- The turning half of a camera gimbal's direct drive: it carries the magnets round a fixed stator and drives the next link.
- Datum: outer face, z = 0, z into the drive.
- Magnet ring: steel-backed, 35.95 mm outside, bonded in from z 5 to 16. Only 0.3 mm of air separates it from the stator.
- Fixed parts inside begin at z 4; the 38 mm base has its face at z 17.4.
- Shaft: 10.03 mm, pressed in from outside up to a 12 mm head.
- Link: against the outer face, with four M2 screws on a 24 mm circle, or two on one of the links, reaching 3.3 mm in.
- Torque 0.25 N m at peak; up to 0.85 kg hangs on it.
- Dust, dry weather.
- 360 a year.

The 0.3 mm air gap governs this part. Magnet seat and shaft bore are turned in one chucking, so the ring runs true to the shaft. The ring has its own steel for the flux, so the bell can be light 6061-T6.

The seat is 36 mm across in a 38 mm bell, level with the base. The wall is only 1 mm, and 0.75 mm under the groove outside, but the bonded steel ring stiffens it. A ledge at z = 5 sets the ring's depth.

The floor is 3.5 mm thick. It holds the M2 screws' full 3.3 mm and still clears the fixed parts by 0.5 mm. The 10 mm bore grips the shaft over that thickness, and the weight rests on the shaft's head. At peak torque the screws share 0.25 N m / 12 mm = 21 N, which is little even for two.

The rim ends at z = 17.2. That leaves 0.2 mm to the base, and only dust fine enough to pass the air gap gets in. A gap of 0.4 mm would be wider than the air gap: it would let in grains of about 0.3 mm, which can jam between magnets and stator. The rim's height is held to ±0.05 mm, so that it does not rub. A shallow groove runs round the outside.

The part in build123d (millimetres):

```python
"""Drive bell."""

import math
from build123d import *

DRIVE_D = 38
BELL_L = 17.2  # within 0.05; the gap of 0.2 to the base is finer than the air gap, and keeps out grains that would jam there
BELL_FLOOR = 3.5
BELL_BORE = 36
BELL_SEAM = 10.5
DRIVE_SEAT = 10
DRIVE_STATOR_Z = 5.5
BELL_SCREW_R = 12
HANG = (Align.CENTER, Align.CENTER, Align.MAX)
CUT = Mode.SUBTRACT
X, Y, Z = Vector(1, 0, 0), Vector(0, 1, 0), Vector(0, 0, 1)


def polar(r, angle):
    return r * math.cos(math.radians(angle)), r * math.sin(math.radians(angle))


def circle_of(r, count, first=0):
    return [polar(r, first + 360 * k / count) for k in range(count)]


def outline(points):
    """A face within corners (x, y) or (x, y, radius)."""
    corners = []
    for before, here, after in zip(points[-1:] + points[:-1], points, points[1:] + points[:1]):
        p, r = Vector(*here[:2]), here[2] if len(here) > 2 else 0
        a, b = (Vector(*before[:2]) - p).normalized(), (Vector(*after[:2]) - p).normalized()
        half = math.radians(a.get_angle(b)) / 2
        corners.append((p + a * r / math.tan(half), p + (a + b).normalized() * (r / math.sin(half) - r), p + b * r / math.tan(half)) if r else (p,))
    edges = []
    for corner, following in zip(corners, corners[1:] + corners[:1]):
        if len(corner) == 3:
            edges.append(Edge.make_three_point_arc(*corner))
        if (following[0] - corner[-1]).length > 1e-6:
            edges.append(Edge.make_line(corner[-1], following[0]))
    return Face(Wire(edges))


def turned(profile, mode=Mode.ADD):
    """Revolves corners (r, z) about Z."""
    revolve(Plane.XZ * outline(profile), Axis.Z, mode=mode)


def ring(outside, bore, z0, z1, mode=Mode.ADD):
    turned([(bore / 2, z0), (outside / 2, z0), (outside / 2, z1), (bore / 2, z1)], mode)


def facing(axis, level, points):
    """Places on the face at that level of an axis, each with its z out of the face along the axis."""
    spot = lambda a, b: (level, a, b) if axis.X else (a, level, b) if axis.Y else (a, b, level)
    return [Location(Plane(spot(*p), x_dir=Y if axis.X else X, z_dir=axis)) for p in points]


def holes(places, d, depth, lead=0):
    with Locations(*places):
        Cylinder(d / 2, depth, align=HANG, mode=CUT)
        if lead:
            Cone(d / 2, d / 2 + lead, lead, align=HANG, mode=CUT)


BELL_SCREWS = circle_of(BELL_SCREW_R, 4, 45)

r = DRIVE_D / 2
with BuildPart() as bell:
    turned([(DRIVE_SEAT / 2, 0), (r - 0.3, 0), (r, 0.3), (r, BELL_L - 0.2), (r - 0.2, BELL_L), (BELL_BORE / 2 + 0.3, BELL_L), (BELL_BORE / 2, BELL_L - 0.3), (BELL_BORE / 2, DRIVE_STATOR_Z - 0.5),
            (BELL_BORE / 2 - 1, DRIVE_STATOR_Z - 0.5), (BELL_BORE / 2 - 1, BELL_FLOOR), (DRIVE_SEAT / 2, BELL_FLOOR)])
    ring(DRIVE_D, DRIVE_D - 0.5, BELL_SEAM - 0.4, BELL_SEAM + 0.4, CUT)  # shallow groove round the outside
    holes(facing(-Z, 0, BELL_SCREWS), 2, BELL_FLOOR)

result = bell.part
```
